Our tracked robot carries a 10.5 kg battery on each flank. Design its gas-tight housing; we need 60 a year. Measure x along the hull from its middle, h from the floor, and depth from the hull's flat outer wall.

The battery is 326 x 146 mm and 112 mm deep, centred at x = 0, h = 203.5, with 5 mm of foam on both large faces. A foam collar round its edges, from depth 50 to 70, fills the gap to the housing and centres it. The wall has M6 threads at x = ±185, h = 138, 205 and 272; at x = 0 and ±128, h = 302; and at x = 0 and ±138, h = 108. Pins of 8 mm stand out at x = ±185, h = 238.

Stay within x = ±196, h = 321 and a depth of 143. Posts of 38 mm diameter stand at h = 93, x = ±34.5, ±103.5 and ±172.5; a rail reaches h = 108 from depth 63 outward, but has notches 39 mm wide, down to h = 75.5, at x = 0, ±69 and ±138, so that a key reaches the lowest screws. Gas inside may reach 7 kPa. Expect rain, dust and stairs.

This is a deep box with one open side, which a sand mould and a core give in one gas-tight piece. At 60 a year a pattern pays, and A356 casts well.

Gas at 7 kPa on the 345 x 164 mm mouth pushes with about 400 N, or 33 N on each of twelve screws. Strength is easy; sealing decides the screws' spacing. The 8 mm flange has a groove for a 2 mm cord all round the mouth.

The room is 122 mm deep, for the battery and its two foam pads. The walls are about 4 mm and lean by 1.2° inside and out, so pattern and core draw. The end is 8 mm thick, with fifteen pockets that leave 5 mm between ribs. Four gussets brace the tall upper flange. Three lugs reach down between the posts to the lowest threads; each is cast against a chill, as it is thicker than the wall that feeds it. Holes of 8.2 mm let the pod hang on its pins while the screws go in.

The model, in CadQuery:

```python
"""Battery pod."""

import math
import cadquery as cq

cord_grooves = {2: (2.5, 1.55), 3: (4, 2.3)}  # width and depth for round sealing cords: 23% squeeze
clearance = {3: 3.4, 4: 4.5, 5: 5.5, 6: 6.6, 8: 9, 10: 11, 16: 17.5}
hull_x = 220
pod_x, pod_y, pod_z0, pod_z1, pod_wall = 350, 174, 120, 287, 4
pod_flange_t, pod_flange_w, pod_gusset_h = 8, 20, 30
pod_ribs_y, pod_ribs_z = (-82, -32, 32, 82), (183, 228)
road_pitch = 69
road_count = 7
road_ys = [road_pitch * (k - (road_count - 1) / 2) for k in range(road_count)]


def moved(spots, by):
    return [(x + by[0], y + by[1]) for x, y in spots]


def above(z):
    """The workplane at height z, for work that comes from above."""
    return cq.Workplane("XY", origin=(0, 0, z))


def rounded(length, breadth, radius):
    return cq.Sketch().rect(length, breadth).vertices().fillet(radius)


def drill(part, z, spots, d, depth):
    return part.cut(above(z).pushPoints(spots).circle(d / 2).extrude(-depth))


def cord_groove(part, path, cord):
    """Along a rounded rectangle (length, width, radius)."""
    (length, breadth, radius), (width, depth) = path, cord_grooves[cord]
    core = above(0).placeSketch(rounded(length - width, breadth - width, radius - width / 2)).extrude(depth)
    groove = above(0).placeSketch(rounded(length + width, breadth + width, radius + width / 2)).extrude(depth).cut(core)
    return part.cut(groove)


pod_screws = [(side * (pod_y + 11), z) for side in (-1, 1) for z in (138, 205, 272)] + [(y, pod_z1 + 15) for y in (-128, 0, 128)]
pod_lugs = [(y, pod_z0 - 12) for y in road_ys[1::2]]  # under the pod
pod_screws += pod_lugs
pod_dowels, pod_dowel_d = [(side * (pod_y + 11), 238) for side in (-1, 1)], 8  # the pod hangs on them while its screws go in
pod_depth, pod_mid, pod_h = pod_x - hull_x, (pod_z0 + pod_z1) / 2, pod_z1 - pod_z0
pod_draft = 1.2
pod_lean = (pod_depth - pod_flange_t) * math.tan(math.radians(pod_draft))
pod_mouth = (2 * (pod_y + pod_lean - pod_wall), pod_h + 2 * (pod_lean - pod_wall), 6)
pod_cord = (pod_mouth[0] + 7.5, pod_mouth[1] + 7.5, pod_mouth[2] + 3.75)


def pod_room():
    return (
        above(0)
        .placeSketch(rounded(*pod_mouth))
        .extrude(pod_depth - 8, taper=pod_draft)
        .faces(">Z")
        .edges()
        .fillet(2.5)
    )


def pod_flange():
    """A rounded rectangle with round lugs along its lower edge."""
    half, r = pod_y + pod_flange_w, 6
    y0 = -pod_h / 2 - pod_lean - 3.5
    y1 = y0 + pod_h + pod_lean + pod_gusset_h + 5.5
    outline = above(0).moveTo(-half + r, y0)
    for x, y in moved(pod_lugs, (0, -pod_mid)):
        outline = (
            outline.lineTo(x - 10, y0)
            .lineTo(x - 10, y)
            .threePointArc((x, y - 10), (x + 10, y))
            .lineTo(x + 10, y0)
        )
    return (
        outline.lineTo(half - r, y0)
        .tangentArcPoint((r, r))
        .lineTo(half, y1 - r)
        .tangentArcPoint((-r, r))
        .lineTo(-half + r, y1)
        .tangentArcPoint((-r, -r))
        .lineTo(-half, y0 + r)
        .tangentArcPoint((r, -r))
        .close()
        .extrude(pod_flange_t, taper=pod_draft)
    )


def pod_casting():
    """Open toward the hull: x along the hull, y up from its middle, z outward."""
    xs, ys = [-pod_y + 5, *pod_ribs_y, pod_y - 5], [-pod_h / 2 + 5, *(z - pod_mid for z in pod_ribs_z), pod_h / 2 - 5]
    body = (
        above(pod_flange_t)
        .placeSketch(rounded(2 * (pod_y + pod_lean), pod_h + 2 * pod_lean, 8))
        .extrude(pod_depth - pod_flange_t, taper=pod_draft)
    )
    foot_x, foot_y = pod_y + pod_lean + 1, pod_h / 2 + pod_lean + 1
    pod = (
        pod_flange()
        .union(body)
        .edges(
            cq.selectors.BoxSelector(
                (-foot_x, -foot_y, pod_flange_t - 0.1), (foot_x, foot_y, pod_flange_t + 0.1), boundingbox=True
            )
        )
        .fillet(2.5)
    )
    for y in pod_ribs_y:
        gusset = (
            cq.Workplane("XY", origin=(y, pod_h / 2 - 2, pod_flange_t))
            .rect(10, pod_gusset_h + 2, centered=(True, False))
            .workplane(offset=pod_depth - 6 - pod_flange_t)
            .rect(5, 3, centered=(True, False))
            .loft()
        )
        pod = pod.union(gusset)
    pod = pod.cut(pod_room())
    pockets = cq.Sketch()
    for x0, x1 in zip(xs, xs[1:]):
        for y0, y1 in zip(ys, ys[1:]):
            pockets = pockets.push([((x0 + x1) / 2, (y0 + y1) / 2)]).rect(x1 - x0 - 6, y1 - y0 - 6).reset()
    pockets = pockets.vertices().fillet(3).reset()
    return (
        pod.cut(above(pod_depth).placeSketch(pockets).extrude(-3, taper=10))
        .edges(cq.selectors.BoxSelector((-pod_x, -pod_x, pod_depth - 3.1), (pod_x, pod_x, pod_depth - 2.9)))
        .fillet(2)
    )


pod = pod_casting()
pod = drill(pod, pod_flange_t, moved(pod_screws, (0, -pod_mid)), clearance[6], pod_flange_t)
pod = drill(pod, pod_flange_t, moved(pod_dowels, (0, -pod_mid)), pod_dowel_d + 0.2, pod_flange_t)
pod = cord_groove(pod, pod_cord, 2)

result = pod
```
